The left hand of a small humanoid has no moving fingers. It punches, takes falls, and holds objects of up to 50 g that rest in it.

It hangs from the forearm's flat end. Zero is the centre of that face.

- The forearm's end is 22 mm wide from palm side to back of hand, with four 2.2 mm holes at 45° on a 14 mm circle.
- Below the hand's mounting face sits a round plastic anchor for those screws: 20 mm across, about 5 mm deep, with an 8 mm hub that points up through the hand.
- The elbow shaft is 24 mm above zero, runs from thumb side to little-finger side, and stalls at 0.73 N m. A blocked hand feels all of it.

Keep the hand within 65 mm below zero and 50 mm wide. Children will touch it. We build 1,000 left hands a year.

One folded sheet gives a heel, a palm and bent fingers with no joints to break. I use 5052 aluminium, 1.2 mm thick, laser cut, tumbled and bent.

The heel takes the anchor's 8 mm hub in an 8.2 mm hole, with four screw holes round it. The palm's bend starts 11.3 mm from the centre, just past the anchor's 10 mm edge.

The palm is 39 mm wide, and the fingers bend inward by 55°, so an object rests in the upturned hand. Their tip is 56 mm below the heel, 80 mm from the elbow. A blocked fingertip therefore feels 0.73 / 0.080 = 9 N. At the palm's root that gives 9 x 56 / 9.4 mm³, about 54 MPa, well short of bending this alloy for good.

Two lips, 11.5 mm high on the thumb side and 8.5 mm on the other, stiffen the palm and stop objects from sliding off sideways. Fingertip corners have a 4 mm radius for the children's sake. A laser leaves the cut edges sharp enough to scratch a child, so I have the flat blanks tumbled until every edge is free of burrs and rounded by about 0.3 mm. The program leaves these edges square, and a note on the drawing calls for the tumbling. Small 1.6 mm holes mark the heel and fingers.

CAD program (build123d, mm):

```python
"""Left hand. The heel lies on the forearm's web at z = 0; the back of the hand is at +x and the thumb at -y."""

import math
from build123d import *

M2_CLEAR = 2.2
HORN_CIRCLE = 14
HUB_CLEAR = 8.2
SHEET, THIN_SHEET, BEND_R = 1.5, 1.2, 1.5  # the hand is of the thin sheet
THIN_BEND = THIN_SHEET + BEND_R
PIN_D = 1.6
HAND_W, HAND_HEEL, HAND_BACK, PALM_L, FINGER_L, FINGER_ANGLE = 39, 11, 14, 42, 16, 55
HEEL_PINS, FINGER_PINS = (31, 14), (32, 5)
THUMB_LIP, LITTLE_LIP = (7, 35, 10), (14, 37, 7)  # from, to, height
Y = Vector(0, 1, 0)
Z = Vector(0, 0, 1)


def outline(corners):
    """A flat face through corners (x, y), or (x, y, radius) where they are rounded."""
    if sum(a[0] * b[1] - b[0] * a[1] for a, b in zip(corners, corners[1:] + corners[:1])) < 0:
        corners = corners[::-1]
    with BuildSketch() as sketch:
        Polygon(*[corner[:2] for corner in corners], align=None)
        for x, y, radius in (corner for corner in corners if len(corner) == 3):
            fillet(sketch.vertices().sort_by_distance((x, y, 0))[0], radius)
    return sketch.sketch


def both_sides(half):
    """Corners on the +x side, followed by their mirror images."""
    return half + [(-x, *rest) for x, *rest in half[::-1]]


def bend(edge, length, angle, sheet=SHEET):
    """The bend along the x axis of the plane edge, toward its +z if positive, and the plane of the flange after it."""
    axis = Axis(edge.from_local_coords((0, 0, sheet + BEND_R if angle > 0 else -BEND_R)), edge.x_dir * math.copysign(1, angle))
    section = Face(Wire.make_polygon([edge.from_local_coords((x * length / 2, 0, z)) for x, z in ((-1, 0), (1, 0), (1, sheet), (-1, sheet))]))
    origin, up = edge.origin - axis.position, edge.z_dir
    turn = Axis((0, 0, 0), axis.direction)
    return Solid.revolve(section, abs(angle), axis), Plane(axis.position + origin.rotate(turn, abs(angle)), edge.x_dir, up.rotate(turn, abs(angle)))


def edge_of(plane, x, y, turn=0):
    """A plane on the edge of a panel at (x, y), with its y axis turned to point off the panel."""
    return Plane(plane.location * Pos(x, y) * Rot(0, 0, turn))


def horn_holes(*angles):
    return [(HORN_CIRCLE / 2 * math.cos(math.radians(a)), HORN_CIRCLE / 2 * math.sin(math.radians(a))) for a in angles]


DIAGONAL_SCREWS = horn_holes(45, 135, 225, 315)

# Drawing note: tumble the flat blank before bending, until every edge is free of burrs and rounded by about 0.3; the edges are drawn square here
heel, half = Plane((0, 0, 0), Y, -Z), HAND_W / 2
knuckle, palm = bend(edge_of(heel, 0, HAND_BACK - THIN_BEND), HAND_W, 90, THIN_SHEET)
joint, fingers = bend(edge_of(palm, 0, PALM_L), HAND_W, FINGER_ANGLE, THIN_SHEET)
with BuildPart() as part:
    with BuildSketch(heel):
        add(outline(both_sides([(half, -HAND_HEEL, 2), (half, HAND_BACK - THIN_BEND)])))
        Circle(HUB_CLEAR / 2, mode=Mode.SUBTRACT)
        with Locations(*DIAGONAL_SCREWS):
            Circle(M2_CLEAR / 2, mode=Mode.SUBTRACT)
        with GridLocations(*HEEL_PINS, 2, 2):
            Circle(PIN_D / 2, mode=Mode.SUBTRACT)
    extrude(amount=THIN_SHEET)
    add([knuckle, joint])
    with BuildSketch(palm):
        Rectangle(HAND_W, PALM_L, align=(Align.CENTER, Align.MIN))
    extrude(amount=THIN_SHEET)
    with BuildSketch(fingers):
        add(outline(both_sides([(half, 0), (half, FINGER_L, 4)])))
        with Locations(*[(side * FINGER_PINS[0] / 2, FINGER_PINS[1]) for side in (-1, 1)]):
            Circle(PIN_D / 2, mode=Mode.SUBTRACT)
    extrude(amount=THIN_SHEET)
    for side, (start, end, high) in ((-1, THUMB_LIP), (1, LITTLE_LIP)):
        fold, lip = bend(edge_of(palm, side * half, (start + end) / 2, -90 * side), end - start, 90, THIN_SHEET)
        add(fold)
        tip = -side * (end - start) / 2
        with BuildSketch(lip):
            add(outline([(tip, 0), (tip * 0.8, high, 3), (tip * 0.1, high, 6), (-tip, 3.5, 2), (-tip, 0)]))
        extrude(amount=THIN_SHEET)

result = part.part
```
